Behind the suction mouth of a robot vacuum we want something that stops the grit the air misses and guides it back. The robot drives toward -y; heights are from the floor, x from the centreline.

The mouth is 71 x 14.5, centred at y = -43.5. Just behind it the belly, at height 7, has a recess 1 deep that reaches to x = ±64.6 and back to y = -24. A steel strip clamps the part into it from below, with 2.2 screws at (±15, -30.5) and (±56, -35.6). The strip's rear edge runs along y = -25.7 out to x = ±48, then slants forward to (±61, -34.5).

The floor is hard, with joints, and the robot crosses 5 mm door strips at 0.26 m/s. It has little push to spare, so nothing may dig in or drag. 30,000 a year.

A stiff edge would stop the robot at the first door strip, so this is soft NBR rubber, pressed in one piece: a base 1 thick that lies in the recess behind the mouth, and thin lips hanging from it.

The lips are 0.9 thick and end 1 above the floor, where they catch grit coarser than that without dragging. They rake back 25°, so a door strip folds them up and to the rear. They hang directly behind the clamp strip's rear edge, which leaves them free to bend that way.

There are three: one of 95 across the middle and one of 15 at each end, slanting forward like the strip. The slanted ends gather dirt from a width of about 122 toward the 71 wide mouth. Slits between them let each fold by itself; joined at the corners, they would brace each other. As drawn, the slits are about 1 mm wide at the base, but the lips rake away from each other, so at the lower edge they open to about 2.6, and grit finer than that slips through just where the slanted ends lead it. Before the mould is cut, the lips must run 0.9 further into these corners at the lower edge, tapering to nothing at the base; that keeps the slits at about 1 all the way down.

The raked lips are undercut in the mould, but rubber this thin strips out.

The part in CadQuery (millimetres):

```python
"""Scraper blade."""

from math import cos, radians, tan
import cadquery as cq

SIDES = (1, -1)  # left, right
CLEAR = {2.2: 2.4, 2.6: 2.9, 2.9: 3.2}
BELLY_Z = 7
BLADE_HALF = [(48.6, -24.3), (62, -33.3), (64.3, -33.3), (64.3, -40.7), (61.2, -40.7), (58, -43.2), (50, -36.2)]
LIP_HALF = [(48.1, -25.5), (61.3, -34.5)]  # the line that the scraper's lips hang from
BLADE_T = 1
BLADE_LIP = 0.9
BLADE_RAKE = 25
BLADE_EDGE_Z = 1
SCRAPER_SCREWS = [(s * x, y) for x, y in ((15, -30.5), (56, -35.6)) for s in SIDES]


def lean(height, angle):
    return height * tan(radians(angle))


def mirrored(half):
    return [(-x, y) for x, y in reversed(half)]


def make_scraper_blade():
    """Three thin lips, raked back and slit apart, so that each folds up over a step."""
    line = [cq.Vector(x, y, 0) for x, y in mirrored(LIP_HALF) + LIP_HALF]
    rake, t = lean(BELLY_Z - BLADE_EDGE_Z, BLADE_RAKE), BLADE_LIP / cos(radians(BLADE_RAKE))
    lip = [(0, BELLY_Z), (rake, BLADE_EDGE_Z), (rake + t, BLADE_EDGE_Z), (t, BELLY_Z)]
    blade = (
        cq.Workplane("XY", origin=(0, 0, BELLY_Z))
        .polyline(BLADE_HALF + mirrored(BLADE_HALF))
        .close()
        .pushPoints(SCRAPER_SCREWS)
        .circle(CLEAR[2.2] / 2)
        .extrude(BLADE_T)
    )
    for a, b in zip(line, line[1:]):
        along = b - a
        plane = cq.Plane(origin=a, xDir=cq.Vector(0, 0, 1).cross(along), normal=along)
        blade = blade.union(
            cq.Workplane(plane).workplane(offset=0.5).polyline(lip).close().extrude(along.Length - 1)
        )
    return blade


result = make_scraper_blade()
```
